The battery of our small quadcopter is strapped onto its upper deck and must not slide when the craft flips. Design what goes between them.

Datum is the deck's centre, y rearwards. The deck is flat, 17.4 mm wide at the middle and at least 19 mm wide from y = ±8 to ±30; do not overhang it by more than half a millimetre. Screw heads 1.3 mm high stand on it at y = -34.5 and y = 40, and a long pack reaches over them without being allowed to touch. The pack is 18 mm wide, weighs 45 g and has a soft wrapping. At full thrust it presses down with 3 N; the strap adds its own pull.

It must grip in dust and stay on the deck when the pack is off. Keep it light. 300 a year.

Grip on a soft wrapping calls for rubber. EPDM stands sun and weather, and a flat piece like this is pressed in a simple mould: a latticed cavity against a plain plate.

The pad is 2 mm thick, which holds the pack 0.7 mm above the 1.3 mm screw heads. It is 41.2 mm long and about 19 mm wide at the ends, drawn in to 17.2 mm at the middle to follow the deck.

The upper face has square cells of 1.1 mm, 0.4 mm deep, at 1.6 mm pitch. The 0.5 mm ribs between them press into the wrapping, and dust can settle in the cells. The underside is plain, so transfer tape holds it to the deck over its whole area. Tape bonds poorly to bare EPDM, so the underside is first cleaned and wiped with the tape maker's primer for this rubber. A window of 5.4 x 17 mm in the middle and a notch in each end save weight where the pack is already supported on both sides.

CAD program (CadQuery, mm):

```python
"""Battery pad. The underside is z = 0 and +y points rearwards; the origin sits 0.5 mm behind the deck's centre."""

import math
import cadquery as cq

PAD_T = 2
PAD_EDGE = [(2.2, -13.6, 2), (5, -15.8, 1), (5.6, -20.6, 1), (9.4, -20.6, 1), (8.6, 0, 20), (9.6, 20.6, 1), (5.6, 20.6, 1), (5, 15.8, 1), (2.2, 13.6, 2)]
PAD_WINDOW, LATTICE_PITCH, LATTICE_CELL, LATTICE_DEPTH = (5.4, 17), 1.6, 1.1, 0.4


def outline(corners):
    """A sketch through (x, y, corner radius)."""
    points = [(x, y) for x, y, _ in corners]
    sketch = cq.Sketch().polygon(points + points[:1])
    for x, y, radius in corners:
        sketch = sketch.reset().vertices(cq.selectors.NearestToPointSelector((x, y, 0))).fillet(radius)
    return sketch.reset()


def both_sides(half):
    return half + [(-x, y, radius) for x, y, radius in reversed(half)]


window = cq.Workplane("XY").rect(*PAD_WINDOW).extrude(PAD_T).edges("|Z").fillet(2)
pad = cq.Workplane("XY").placeSketch(outline(both_sides(PAD_EDGE))).extrude(PAD_T).cut(window)

solid, step, reach = pad.solids().val(), LATTICE_PITCH / math.sqrt(2), LATTICE_CELL / math.sqrt(2) + 0.3
cells = [(i * step, j * step) for i in range(-8, 9) for j in range(-18, 19) if (i + j) % 2]
cells = [(x, y) for x, y in cells if all(solid.isInside((x + dx, y + dy, PAD_T / 2)) for dx, dy in ((reach, 0), (-reach, 0), (0, reach), (0, -reach)))]
lattice = (
    cq.Workplane("XY", origin=(0, 0, PAD_T))
    .pushPoints(cells)
    .polygon(4, LATTICE_CELL * math.sqrt(2))
    .extrude(-LATTICE_DEPTH)
)

result = pad.cut(lattice)
```
